We need a short neck that raises a 34.5 kV bushing above a transformer's cover. Below it is a flat non-magnetic plate with a 110 mm hole. Above it, with its underside 110 mm higher, comes a round flange pad, 280 across with a 110 bore. The pad has four M12 threads right through it on a 235 circle. Everything is concentric and welded oil-tight.

A conductor carrying 669 A at 60 Hz runs up the middle, inside an earthed sleeve 100 mm across. The bushing weighs about 36 kg. The tank sees full vacuum, and 0.7 bar at most from inside. Outdoors; three to a transformer, 180 a year.

The alternating field round 669 A would heat a closed ring of ordinary steel, so the neck is stainless 304, which is non-magnetic and welds to its neighbours.

The pad's bolt threads go right through, so the neck has to stay inside them or gas would escape along the screws. The threads begin 111.5 mm from the axis. A pipe 194 mm across ends at 97 mm, which leaves 14.5 mm for the outside weld.

The wall is 8 mm. Strength doesn't ask for it: vacuum puts only about 1.2 MPa round the pipe, and the bushing's weight is small. It gives a sound edge to weld at both ends. The 178 mm bore stands well clear of the sleeve.

The piece is sawn square from pipe to 110 mm, with no other work before welding.

CAD program (CadQuery, mm):

```python
"""LV turret."""

import cadquery as cq

TURRET_WALL = 8
LV_TURRET_D = 194
LV_TURRET_L = 110

result = (
    cq.Workplane("XY")
    .circle(LV_TURRET_D / 2)
    .circle(LV_TURRET_D / 2 - TURRET_WALL)
    .extrude(LV_TURRET_L)
)
```
